- Carries the turning column of a wafer robot on its lift carriage. Datum: the turn axis, and the housing's underside.
- Carriage: flat face at y = -44, 104 wide; M5 threads at x ±45, heights 15, 70 and 125; 4 mm dowels at (x -45, height 30) and (45, 110).
- Bearings: an angular contact pair, 35 x 62 x 14, held apart by spacers. The column's flange turns above, from height 143.
- A plate closes the underside, with M5 screws at (±29, ±29).
- On the +y side: M5 x 0.5 switch at height 70, access for an M4 set screw at 50, M3 screw of a cable clip at (x 10.75, height 35).
- A motor stands beside it from x = 39.7, where its encoder socket is. It slides 1 toward the turn axis to let its belt on, which brings the socket to 38.8.
- Load: the outstretched arm tips the column with 5 N m, and about 280 if the lift's full 800 N meets an obstacle at the hand, 351 out.
- 20 a year.

Tipping is what this part resists, so I set the bearings as far apart as the height allows. In a housing 140 high their middles are 122 apart, and 280 N m becomes about 2.3 kN on each.

Both sit in one 62 bore, cut from below in a single chucking, so they can't be out of line. It ends 3.6 mm short of the top in a 56 opening, a lip that touches only the outer ring; the plate underneath holds the stack against it, provided that the stack stands slightly proud. With spacers of 109 the stack is 137, but each bearing of a matched pair may be 0.25 narrow, so a bore 137 deep could leave the outer rings up to 0.5 of end play. I make it 136.4 deep, within 0.05. The stack then stands 0.05 to 0.65 proud of the underside, provided that the spacers come no shorter than 109, and both spacers are faced and lapped alike until 0.02 to 0.04 is left.

The lower lip would take the column down with it by 0.6. To keep its flange at 143, I ask the column's designer to set the shaft's shoulder 0.6 further below the flange, with the shaft's end where it is. With the present shaft the flange would still clear the housing by 2.4, and the shaft's end would clear the floor of the pulley below by 0.2.

The body is 76 wide, which leaves 7 mm beside the bore and 1.7 to the motor's socket, or 0.8 while the belt is put on. Ears 12 thick widen it to the carriage's 104 and take six M5 screws from the front. Two dowel holes with 0.02 play set the axis parallel to the lift each time it is refitted. It is milled from 6061 plate: outside first, then the bore.

The model, in OpenSCAD:

```openscad
// Turn housing.

$fn = 96;
eps = 0.01;

PITCH = [[3, 0.5], [5, 0.8]];
CLEAR = [[4, 4.5], [5, 5.5]];
BEARING_7007 = [35, 62, 14];
ABUTMENT_7007 = [42, 56];  // shoulders that touch only the inner, and only the outer ring
LEAD_IN = 0.5;
CLIP_REACH = 4.5;

DECK_Z = 780;
HEAD_T = 12;
HEAD_Z = DECK_Z - HEAD_T;
SPINE_FACE = -86;
DOWEL = [4, 16];
PIN_PLAY = 0.02;  // in the piece that is lifted off them
RUNNER = [44, 30, 77];
LIFT_UP = 250;
BUFFER_H = 8;
CARRIAGE_W = 104;
CARRIAGE_T = 12;
CARRIAGE_BACK = SPINE_FACE + RUNNER[1];
CARRIAGE_FACE = CARRIAGE_BACK + CARRIAGE_T;
CARRIAGE_TOP = HEAD_Z - BUFFER_H - LIFT_UP;
HOUSING_H = 140;
HOUSING_R = 38;
EAR_T = 12;
EAR_SCREWS = [for (x = [-45, 45], z = [15, 70, 125]) [x, z]];
HOUSING_DOWELS = [[-45, 30], [45, 110]];  // set the turn axis parallel to the lift
HOUSING_Z = CARRIAGE_TOP - HOUSING_H;
DRIVE_PLATE_SCREWS = [for (x = [-29, 29], y = [-29, 29]) [x, y]];
HOME_Z = HOUSING_Z + HOUSING_H / 2;
FLAG_SCREW_Z = HOME_Z - 20;
FLAG_SCREW = [4, 6];
TURN_BEARING_TOP = CARRIAGE_TOP - 3.6;  // leaves the bearings' stack proud of the underside, with something to lap off its spacers
BRANCH_D = 5.5;
LOOP_Z = 430;

HOUSING_CLIP = [18 - BRANCH_D / 2 - CLIP_REACH, LOOP_Z - 25 - HOUSING_Z];

seat = BEARING_7007[1];
ear = CARRIAGE_FACE + EAR_T;
h = HOUSING_H;

// Through holes along y at points (x, z), from face a to face b.
module holes_y(points, d, a, b) {
    for (p = points)
        translate([p[0], a - eps, p[1]])
            rotate([-90, 0, 0])
                cylinder(d = d, h = b - a + 2 * eps);
}

// A blind thread up from z = 0, drilled two pitches deeper.
module tapped(m, depth) {
    pitch = lookup(m, PITCH);
    translate([0, 0, -eps])
        cylinder(d = m, h = depth + eps);
    cylinder(d = m - pitch, h = depth + 2 * pitch);
}

module body() {
    linear_extrude(h) {
        translate([-CARRIAGE_W / 2, CARRIAGE_FACE])
            square([CARRIAGE_W, EAR_T]);
        translate([-HOUSING_R, CARRIAGE_FACE])
            square([2 * HOUSING_R, HOUSING_R - CARRIAGE_FACE]);
    }
}

// One bore for both bearings, with a lead-in at the bottom.
module bore() {
    top = TURN_BEARING_TOP - HOUSING_Z;
    rotate_extrude($fn = 192)
        polygon([
            [0, -eps],
            [seat / 2 + LEAD_IN + eps, -eps],
            [seat / 2, LEAD_IN],
            [seat / 2, top],
            [ABUTMENT_7007[1] / 2, top],
            [ABUTMENT_7007[1] / 2, h + eps],
            [0, h + eps]
        ]);
}

difference() {
    body();
    bore();
    translate([HOUSING_CLIP[0], HOUSING_R, HOUSING_CLIP[1]])
        rotate([90, 0, 0])
            tapped(3, 5);
    holes_y(EAR_SCREWS, lookup(5, CLEAR), CARRIAGE_FACE, ear);
    holes_y(HOUSING_DOWELS, DOWEL[0] + PIN_PLAY, CARRIAGE_FACE, ear);
    for (p = DRIVE_PLATE_SCREWS)
        translate(p)
            tapped(5, 14);
    holes_y([[0, h / 2]], 5, 0, HOUSING_R);
    holes_y([[0, FLAG_SCREW_Z - HOUSING_Z]], lookup(FLAG_SCREW[0], CLEAR), 0, HOUSING_R);
}
```
